An over-centre latch shuts a tube clamp. This piece carries the latch lever on the fixed side. Measure x from the clamp's split, toward the nose, and y up from the plate's straight top edge.

1. It sits on the edge of a 7 mm thick 6061-T6 plate that ends at x -0.25. The plate may be cut to hold it, but must keep an M4 hole that runs down from its top edge at x -6, midway in its thickness.
2. The lever turns on a 2.5 mm pin at x -7, y 5.1. The pin is fast in the lever, whose fork is 3.7 mm wide inside. Behind the lug the fork also holds the eye of the latch's hook, 5.3 mm across and centred at x -19.5, y 4 when shut; the base must clear it.
3. When shut, the lever rests on the base at y 1.2, between x -33 and x -26. When open, its heel stops on the same level in front of the pin.
4. Through the pin the latch pulls toward the nose with up to 790 N.
5. The holding must stay free of play and add nothing to the 7 mm width.

Two go in each head, 400 a year.

With no room for screws beside a 7 mm plate, the base is keyed into it. A bulb 7.45 mm across on a 4 mm neck presses into a 7.4 mm socket from the side. The neck's 4 x 7 mm section takes the 790 N in shear at 28 MPa.

A foot 1.2 mm thick runs along the plate from x -33 to x -0.5. It gives the lever its rest and its open stop, and its front end bears on the plate against tipping.

The lug in the fork is 3.5 mm thick with a 2.53 mm hole, so the pin turns freely. Bearing pressure is 790 / (2.5 x 3.5) = 90 MPa. A gusset slopes from the lug back to x -16.2, within 1 mm of the anchor's neck, so the thin foot carries the pull alone only over that short gap.

I mill it from 420 stainless, for the pin's wear. Inside corners have a 1.3 mm radius.

CAD program (FreeCAD, mm):

```python
"""Latch base."""

import FreeCAD as App
import Part
from FreeCAD import Vector
from math import acos, atan2, cos, degrees, radians, sin, tan

EASY = 0.03
CORNER = 1.3  # inside corners that a 2.5 mm cutter leaves
PLATE_T = 7
SPLIT = 0.25
LEVER_PIN = (-7, 5.1)
LATCH_PIN_D = 2.5
LUG_W = 3.5
LUG_R = 2.6
FOOT_T, FOOT_X, GUSSET_X = 1.2, -33, -16.2
BASE_ANCHOR = (-19, -7.5)
ANCHOR_D = 7.4
ANCHOR_NECK = 4
ANCHOR_GRIP = 0.025


def polar(r, angle, centre=(0, 0)):
    return Vector(centre[0] + r * cos(radians(angle)), centre[1] + r * sin(radians(angle)), 0)


def arc(centre, r, start, end):
    """An arc from one angle to the other, clockwise if end is the smaller."""
    points = [polar(r, a, centre) for a in (start, (start + end) / 2, end)]
    return Part.Arc(*points).toShape()


def lines(*points):
    return Part.makePolygon([Vector(x, y, 0) for x, y in points]).Edges


def layer(edges, start, end):
    face = Part.Face(Part.Wire(edges))
    face.translate(Vector(0, 0, start))
    return face.extrude(Vector(0, 0, end - start))


# The foot, with the neck and bulb that key the latch base into its plate
x, y = BASE_ANCHOR
neck = ANCHOR_NECK / 2 + ANCHOR_GRIP
bulb = ANCHOR_D / 2 + ANCHOR_GRIP
waist_r = CORNER + 0.1 - ANCHOR_GRIP
waist_angle = degrees(acos((neck + waist_r) / (bulb + waist_r)))
waist = y + (bulb + waist_r) * sin(radians(waist_angle))
root = neck + CORNER
foot = [
    arc((x + root, -CORNER), CORNER, 90, 180),
    *lines((x + neck, -CORNER), (x + neck, waist)),
    arc((x + neck + waist_r, waist), waist_r, 180, 180 + waist_angle),
    arc(BASE_ANCHOR, bulb, waist_angle, -180 - waist_angle),
    arc((x - neck - waist_r, waist), waist_r, -waist_angle, 0),
    *lines((x - neck, waist), (x - neck, -CORNER)),
    arc((x - root, -CORNER), CORNER, 0, 90),
    *lines(
        (x - root, 0),
        (FOOT_X, 0),
        (FOOT_X, FOOT_T),
        (-2 * SPLIT, FOOT_T),
        (-2 * SPLIT, 0),
        (x + root, 0),
    ),
]

# The lug stands on the foot; its gusset aims at the 125 degree point of the
# round end and meets the arc a little before it
aim = polar(LUG_R, 125, LEVER_PIN)
slope = degrees(atan2(aim.y - FOOT_T, aim.x - GUSSET_X))
lug_end = 2 * (slope + 90) - 125
gusset_top = polar(LUG_R, lug_end, LEVER_PIN)
setback = CORNER * tan(radians(slope / 2))
gusset_foot = polar(setback, slope, (GUSSET_X, FOOT_T))
side = LEVER_PIN[0] + LUG_R
lug = [
    arc((side + CORNER, FOOT_T + CORNER), CORNER, 270, 180),
    *lines((side, FOOT_T + CORNER), (side, LEVER_PIN[1])),
    arc(LEVER_PIN, LUG_R, 0, lug_end),
    *lines((gusset_top.x, gusset_top.y), (gusset_foot.x, gusset_foot.y)),
    arc((GUSSET_X - setback, FOOT_T + CORNER), CORNER, 270 + slope, 270),
    *lines((GUSSET_X - setback, FOOT_T), (side + CORNER, FOOT_T)),
]

part = layer(foot, -PLATE_T / 2, PLATE_T / 2)
part = part.fuse(layer(lug, -LUG_W / 2, LUG_W / 2))
part = part.cut(Part.makeCylinder((LATCH_PIN_D + EASY) / 2, 2 * LUG_W, Vector(*LEVER_PIN, -LUG_W)))

result = part.removeSplitter()
Part.show(result)
```
